Please design the fixed ring of a self-aligning pulley bearing. All positions are from the bearing's centre.

- **Housing:** a 200 mm H7 bore for a ring 67 mm wide, with shoulder fillets up to 3 mm. An 8 mm grease port opens at mid-width, at any angle to the ring.
- **Rollers:** two rows of barrels run inside the ring. Their outermost points lie 89.97 mm from the centre and need 0.03 mm of clearance. Their tracks span 5.1 to 19.9 degrees either side of the mid-plane.
- **Motion:** the roller set swivels about the centre, by 0.5 degrees under full load. For washing it swings right out, and loose rollers then hang slightly proud.
- **Assembly:** the cage enters edgewise, and its corners reach 83.2 mm from the centre.

The heaviest-loaded roller presses with about 94 kN. The ring runs at up to 100 °C in grease. We need 3,000 a year.

The rollers must swivel about one point, so the raceway is a single sphere of radius 90 mm, which gives the 0.03 mm of clearance. It ends at 20.7 degrees, about 0.75 beyond the tracks. The mouth there has a radius of 84.2 mm and passes the cage with 1 mm to spare. A cone 1.7 mm long, opening at 5 degrees, helps hanging rollers back in.

A groove 12 mm wide and 2 mm deep meets the grease port at any angle. Three 5 mm holes carry the grease through, between the tracks, which start 8 mm from the middle. The wall under the groove is 8 mm. Corners of 4.5 mm clear the housing's fillets.

The contact load calls for hard steel: 100Cr6 at about 60 HRC. The ring is a slice of tube, turned and drilled soft, then hardened, ground and honed on the sphere.

The part in CadQuery (millimetres):

```python
"""Outer ring."""

from math import radians, sqrt, tan
import cadquery as cq

OUTSIDE_D, WIDTH = 200, 67  # ISO 15, for an H7 housing
SPHERE_R = 90  # the outer raceway; the inner raceways' profile has the same radius
OUTER_CORNER = 4.5
LEAD_IN, LEAD_ANGLE = 1.7, 5  # a cone at each mouth, which lifts hanging rollers into the sphere as the set swings home
MOUTH_ROUND = 0.2
GROOVE_W, GROOVE_DEEP = 12, 2
OIL_D, OIL_HOLES = 5, 3

throat = WIDTH / 2 - LEAD_IN


def on_lead_in(z):
    """Radius and height of a point on the mouth's cone."""
    return sqrt(SPHERE_R**2 - throat**2) + (abs(z) - throat) * tan(radians(LEAD_ANGLE)), z


ring = (
    cq.Workplane("XZ")
    .moveTo(*on_lead_in(-throat))
    .lineTo(*on_lead_in(-WIDTH / 2))
    .lineTo(OUTSIDE_D / 2, -WIDTH / 2)
    .lineTo(OUTSIDE_D / 2, -GROOVE_W / 2)
    .threePointArc((OUTSIDE_D / 2 - GROOVE_DEEP, 0), (OUTSIDE_D / 2, GROOVE_W / 2))
    .lineTo(OUTSIDE_D / 2, WIDTH / 2)
    .lineTo(*on_lead_in(WIDTH / 2))
    .lineTo(*on_lead_in(throat))
    .threePointArc((SPHERE_R, 0), on_lead_in(-throat))
    .close()
    .revolve(360, (0, 0, 0), (0, 1, 0))
)
ring = ring.faces("|Z").edges(cq.selectors.RadiusNthSelector(0)).fillet(MOUTH_ROUND)
ring = ring.faces("|Z").edges(cq.selectors.RadiusNthSelector(-1)).fillet(OUTER_CORNER)

oil_hole = cq.Workplane("YZ").circle(OIL_D / 2).extrude(OUTSIDE_D / 2)
for i in range(OIL_HOLES):
    ring = ring.cut(oil_hole.rotate((0, 0, 0), (0, 0, 1), i * 360 / OIL_HOLES))

result = ring
```
